On a firefighting robot, the rear end of the main water pipe stands on an upright saddle plate. This part joins that saddle to the hull's top. Datum: the middle of the saddle's lower edge; x forward, y left.

- The saddle is stainless 304, 12 mm thick and 164 mm wide across the vehicle, and is joined to the part for good.
- Below lies the hull's flat 8 mm rim, with M8 threads at x 0, y ±105. The pipework must come off again.
- The saddle's lower edge stands 8 mm above the rim.
- Room: a cover panel 30 mm behind, a hull lid 34 mm ahead, cable glands from y ±148.
- Loads: 2.7 kN downwards from the jet's recoil; 1.5 kN of sideways hose pull, 121 mm above the rim.
- Wet; 100 a year.

The downward load goes straight through into the rim, so the sideways pull sizes this plate. 1.5 kN at 121 mm is 181 N m, and over bolts 210 mm apart it lifts one of them with 860 N. The plate overhangs the saddle's edge by 23 mm there. With a section of 44 × 8 mm that gives 860 × 23 / 469 = 42 MPa, which stainless 304 carries easily.

It is a flat laser-cut blank, 44 × 240 mm, with 8 mm corners. Same-grade stainless welds to the saddle without a coating. The width leaves 16 mm before and behind the saddle, enough for a fillet weld on both sides.

The two bolt holes are 10 mm for M8, because a long welded pipe never lands exactly on its threads. They lie 15 mm from the plate's ends.

The model, in build123d:

```python
"""Saddle foot. The origin lies on the rim, 34 mm ahead of the brief's datum and 8 mm below it."""

import math
from functools import cache
from build123d import *

def corners_of(length, width, about=(0, 0)):
    return [(about[0] + i * length / 2, about[1] + j * width / 2) for i, j in ((-1, -1), (1, -1), (1, 1), (-1, 1))]


PEDESTAL_PLATE = 8
SADDLE_SCREWS = [(-34, -105), (-34, 105)]
DOWN = (Align.CENTER, Align.CENTER, Align.MAX)


def outline(points, plane=Plane.XY):
    """A sketch through corners (x, y) or (x, y, radius)."""
    spots, runs = [Vector(p[:2]) for p in points], []
    for k, (corner, spot) in enumerate(zip(points, spots)):
        back, on = ((other - spot).normalized() for other in (spots[k - 1], spots[(k + 1) % len(spots)]))
        half, radius = math.radians(back.get_angle(on) / 2), sum(corner[2:])
        leg, crown = radius / math.tan(half), radius / math.sin(half) - radius
        runs.append([spot + back * leg, spot + (back + on).normalized() * crown, spot + on * leg] if radius else [spot])
    edges = []
    for run, following in zip(runs, runs[1:] + runs[:1]):
        edges += [Edge.make_three_point_arc(*run)] if len(run) > 1 else []
        edges.append(Edge.make_line(run[-1], following[0]))
    with BuildSketch(plane) as sketch:
        make_face(edges)
    return sketch.sketch


def slab(points, thickness, plane=Plane.XY, mode=Mode.ADD):
    """Extrudes an outline along its plane's normal."""
    extrude(outline(points, plane), amount=thickness, dir=plane.z_dir, mode=mode)


def rounded(length, width, radius, about=(0, 0)):
    return [(*p, radius) for p in corners_of(length, width, about)]


def drilled(plane, points, diameter, depth):
    """Plain holes that go into the face at plane."""
    with Locations(plane), Locations(*points):
        Cylinder(diameter / 2, depth, align=DOWN, mode=Mode.SUBTRACT)


@cache
def make_saddle_foot():
    with BuildPart() as foot:
        slab(rounded(44, 240, 8, (SADDLE_SCREWS[0][0], 0)), PEDESTAL_PLATE)
        drilled(Plane.XY.offset(PEDESTAL_PLATE), SADDLE_SCREWS, 10, PEDESTAL_PLATE)
    return foot.part


result = make_saddle_foot()
```
